Three slot sensors stand along the front of a linear axis, each on a bracket of this kind that can be shifted along the travel by hand. Distances are from the axis's underside and centreline. The axis offers a vertical face 19 mm out, with a slot for M3 nuts 43 mm up. The sensor's seat must be 28.6 mm up, with its slot centred 29.5 mm out. The sensor is 13.6 mm wide and weighs 3 g; its fixing tab, 2 mm thick, has two M3 holes 7 mm apart across the travel. With its plug it is 28 mm long, and it may point either way along the axis. The moving carriage passes overhead at 48.2 mm. Its flag starts 24 mm out, where it passes at 47 mm, and the flag's blade hangs down to 38 mm in the sensor's slot. Loads are a tug on the cable and a knock in cleaning. Quantity: 1500 a year.

An upright against the axis and a shelf for the sensor make a plain angle, laser-cut and bent once from 1.5 mm DC01 steel, then zinc-plated.
- The upright ends at 46.3 mm, 1.9 mm below the passing carriage, and the flag passes 3.5 mm in front of it. Two 3.4 mm holes, 44 mm apart, take the slot nuts' screws. That spacing keeps the bracket square to the travel while it is shifted.
- The shelf reaches 36.5 mm out, just past the sensor's edge. The sensor also clears the bend's 1 mm inner radius.
- The sensor's M3 threads are tapped straight into the sheet. Three turns are enough for 3 g, and no nuts have to be held underneath.
- There is a pair of threads near each end, so one bracket serves sensors that point either way. A third pair lies near the middle.
- At 52 mm long, it carries the whole sensor and its plug, which protects them from below.

The part in OpenSCAD (millimetres):

```openscad
// Sensor bracket.

$fn = 96;
eps = 0.01;

CLEAR_3 = 3.4;  // clearance hole
BULGE_Y = 19;
SLOT_Z = 43;
BEAM_Y = -29.5;
SENSOR_BY = 7;
BRACKET_L = 52;
BRACKET_T = 1.5;
BRACKET_R = 1;
BRACKET_TOP = 46.3;
BRACKET_Z = 28.6;
BRACKET_OUT = 36.5;
BRACKET_HOLES = [-22.5, -3.5, 22.5];  // the holes are tapped in the sheet: three turns of M3 carry a sensor
BRACKET_BX = 44;

function pair(span) = [-span / 2, span / 2];

function arc(centre, radius, from, to, steps = $fn / 4) =
    [for (i = [0:steps]) let (a = from + (to - from) * i / steps)
        centre + radius * [cos(a), sin(a)]];

// A hole down from the origin, through a sheet as thick as depth.
module blind(d, depth) {
    translate([0, 0, -depth - eps])
        cylinder(d = d, h = depth + 2 * eps);
}

// The bent sheet, seen along x: y to the right, z up.
module section() {
    t = BRACKET_T;
    r = BRACKET_R;
    bend = [-BULGE_Y - t - r, BRACKET_Z + r];
    polygon(concat(
        [[-BULGE_Y, BRACKET_TOP], [-BULGE_Y - t, BRACKET_TOP]],
        arc(bend, r, 0, -90),
        [[-BRACKET_OUT, BRACKET_Z], [-BRACKET_OUT, BRACKET_Z - t]],
        arc(bend, r + t, -90, 0)
    ));
}

module bracket() {
    difference() {
        rotate([90, 0, 90])
            linear_extrude(BRACKET_L, center = true)
                section();
        for (x = pair(BRACKET_BX))
            translate([x, -BULGE_Y, SLOT_Z])
                rotate([-90, 0, 0])
                    blind(CLEAR_3, BRACKET_T);
        for (x = BRACKET_HOLES, y = pair(SENSOR_BY))
            translate([x, BEAM_Y + y, BRACKET_Z])
                blind(3, BRACKET_T);
    }
}

bracket();
```
